Two upright plates cross an indoor robot's aluminium frame, 220 mm ahead of and behind the drive axle, and carry the middle of a load deck: up to 750 N each. From the floor and the centre line, each stands on a base plate whose top is at 51 mm, meets the deck's underside at 501, passes inside a rim (474 to 480 high) that is open for 306 mm to either side, and ends at side walls 368 mm out. Cables must cross it, bumper leads pass at the walls about 152 high, an 80 mm sounder with M4 screws 71.5 mm square sits on the front plate at 390, and through the rear plate only, castor arms 222 to 292 mm out and 128 to 143 high rock by 9 mm; 120 plates a year.

A flat plate does all of this, so it is laser-cut from 8 mm 5052-H32 and welded in. Two tabs 60 mm wide drop into the base plate and locate it without a jig.

The shoulders, 736 mm wide, stop under the rim. A crown 600 mm wide rises through the rim's opening to the deck. Four windows 230 mm wide let cables through and save about 2.5 kg a plate. Above an upper window 51 mm of depth remains: 750 N spread over 230 mm gives 22 N m on 3,468 mm³, or 6 MPa.

The arm openings are 82 mm wide and begin at 113 mm, 15 mm below the arm, and run into the lower windows. Notches at the edges pass the bumper leads. Front and rear plates are cut alike, so the front one has openings that it doesn't use; one drawing is worth that.

CAD program (CadQuery, mm):

```python
"""Cross bulkhead. Its crown rises through the rim and carries the middle of the deck.
Drawn lying flat: x runs from the centre line, y is the height above the floor (z in the list of windows), and the thickness lies along z."""

import cadquery as cq

PLATE = 6
HEAVY = 8
SKIRT_Z, WALL_TOP = 45, 480
FAN_PITCH = 71.5
FAN_BORE = 76
BASE_TOP = SKIRT_Z + PLATE
CROSS_HALF = 368
CROSS_TAB_X, CROSS_TAB_W = 200, 60
CROSS_WINDOWS = [(x, z, 230, h) for x in (-175, 175) for z, h in ((390, 120), (225, 130))]  # x, z, width, height
WELL_X = 308
SOUNDER_Z = 390
LOAD_Z, MAT_T = 510, 3
DECK_TOP = LOAD_Z - MAT_T
DECK_Z = DECK_TOP - PLATE
BLOCK_X = 222
BLOCK_L = 70
CHEEK_TOP = 113
ARM_ROOM = 6
CASTOR_H = 128
SHELF_TOP = CASTOR_H + HEAVY


def rounded(spots, w, h, r):
    """A block with rounded corners, as thick as the plate, centred on each spot."""
    return cq.Workplane("XY").pushPoints(spots).rect(w, h).extrude(HEAVY).edges("|Z").fillet(r)


ROCKER_X = BLOCK_X + BLOCK_L / 2

base = cq.Workplane("XY", origin=(0, BASE_TOP, 0))
crown = base.box(2 * (WELL_X - HEAVY), DECK_Z - BASE_TOP, HEAVY, centered=(True, False, False))
tabs = base.pushPoints([(-CROSS_TAB_X, 0), (CROSS_TAB_X, 0)]).rect(CROSS_TAB_W, 2 * PLATE).extrude(HEAVY)
plate = (
    base.box(2 * CROSS_HALF, WALL_TOP - PLATE - BASE_TOP, HEAVY, centered=(True, False, False))
    .union(crown)
    .union(tabs)
)

for x, z, w, h in CROSS_WINDOWS:
    plate = plate.cut(rounded([(x, z)], w, h, 20))

# ways for the bumper leads
plate = plate.cut(rounded([(-CROSS_HALF, SHELF_TOP + 24), (CROSS_HALF, SHELF_TOP + 24)], 70, 44, 8))

# ways for the castor arms
plate = plate.cut(
    rounded([(-ROCKER_X, CHEEK_TOP + 80 / 2), (ROCKER_X, CHEEK_TOP + 80 / 2)], BLOCK_L + 2 * ARM_ROOM, 80, ARM_ROOM)
)

sounder = cq.Workplane("XY", origin=(0, SOUNDER_Z, 0))
plate = plate.cut(sounder.circle(FAN_BORE / 2).extrude(HEAVY))
plate = plate.cut(sounder.rarray(FAN_PITCH, FAN_PITCH, 2, 2).circle(4 / 2).extrude(HEAVY))

result = plate
```
